Three servo brackets hang under this plate, 120° apart, in a fast weeding arm that must place its tool within 2 mm. For each, measure x outward from the centre and y sideways: the 80 × 12 mm foot is centred at (100, 21), with M6 screws at x = 86 and 114 and pressed 4 mm dowels at x = 70 and 130. The dowels' spacing varies by 0.08 mm, and any bracket must fit any place. A 16 mm thick arm swings in the plane y = 0 about a pivot at x = 100, 45 mm below the plate, up to 40° above level; it is 36 mm deep at the pivot and tapers to 24 mm at 200 mm from it. Three M8 pillars stand on top at 115 mm radius, each turned 30° from a bracket's x direction toward its y. Cables pass through the middle. A servo's peak torque is 20 N m. Yearly need: 100.

Two round holes would ask bracket and plate for the same dowel spacing within hundredths, and 0.08 mm of scatter rules that out. So the inner dowel gets a 4 mm reamed hole, which places the bracket. The outer gets a 6 × 4.05 mm slot along the line of the two, which only sets direction. Both have a 0.5 mm lead-in from below.

The plate is 10 mm aluminium 6061. The outline and the 90 mm cable opening are laser cut. Screw holes, dowel holes and slots are milled in one set-up, so that their positions agree.

Three lobes carry metal only where brackets and pillars need it. Each is cut back to x = 118 across the arm's plane, because the raised arm's upper edge reaches the plate's underside at about x = 128. Anodising is masked at the dowels.

The model, in OpenSCAD:

```openscad
// Base plate. Three lobes, each notched for the upper arm at the top of its swing. A reamed hole places each bracket, and a slot sets its direction.

$fn = 96;

LEAD_IN = 0.5;
BASE_R = 100;
SERVO_FACE = 27;
BRACKET_THICK = 12;
BRACKET_SCREWS = [-14, 14];
BRACKET_DOWELS = [-30, 30];
BRACKET_Y = SERVO_FACE - BRACKET_THICK / 2;
DOWEL = 4;  // pin ISO 2338 m6
DOWEL_SLOT = [6, 4.05];  // length and width of the base plate's slot for a bracket's outer one
BASE_THICK = 10;
BASE_LOBE = [[118, -50], [118, 11], [145, 11], [145, 45], [70, 127]];
FILLET = 6;
BORE_R = 45;
SCREW_HOLE = 6.6;
PILLAR_R = 115;
PILLAR_TURN = 30;
PILLAR_HOLE = 9;
eps = 0.01;

module outline() {
    offset(r = FILLET) offset(delta = -FILLET)
        offset(r = -FILLET) offset(delta = FILLET)
            polygon([for (a = [0, 120, 240], p = BASE_LOBE)
                [p[0] * cos(a) - p[1] * sin(a), p[0] * sin(a) + p[1] * cos(a)]]);
}

module drill(d) {
    translate([0, 0, -eps])
        cylinder(d = d, h = BASE_THICK + 2 * eps);
}

module lead_in(d) {
    translate([0, 0, -eps])
        cylinder(r1 = d / 2 + LEAD_IN + eps, r2 = d / 2, h = LEAD_IN + eps);
}

// Each lies along the line through its bracket's two dowels.
module dowel_slot() {
    x = (DOWEL_SLOT[0] - DOWEL_SLOT[1]) / 2;
    hull()
        for (s = [-1, 1])
            translate([s * x, 0, 0]) drill(DOWEL_SLOT[1]);
    hull()
        for (s = [-1, 1])
            translate([s * x, 0, 0]) lead_in(DOWEL_SLOT[1]);
}

module bracket_holes() {
    for (x = BRACKET_SCREWS)
        translate([BASE_R + x, BRACKET_Y, 0]) drill(SCREW_HOLE);
    translate([BASE_R + BRACKET_DOWELS[0], BRACKET_Y, 0]) {
        drill(DOWEL);
        lead_in(DOWEL);
    }
    translate([BASE_R + BRACKET_DOWELS[1], BRACKET_Y, 0]) dowel_slot();
}

difference() {
    linear_extrude(BASE_THICK) outline();
    drill(2 * BORE_R);
    for (a = [0, 120, 240])
        rotate(a) {
            rotate(PILLAR_TURN) translate([PILLAR_R, 0, 0]) drill(PILLAR_HOLE);
            bracket_holes();
        }
}
```
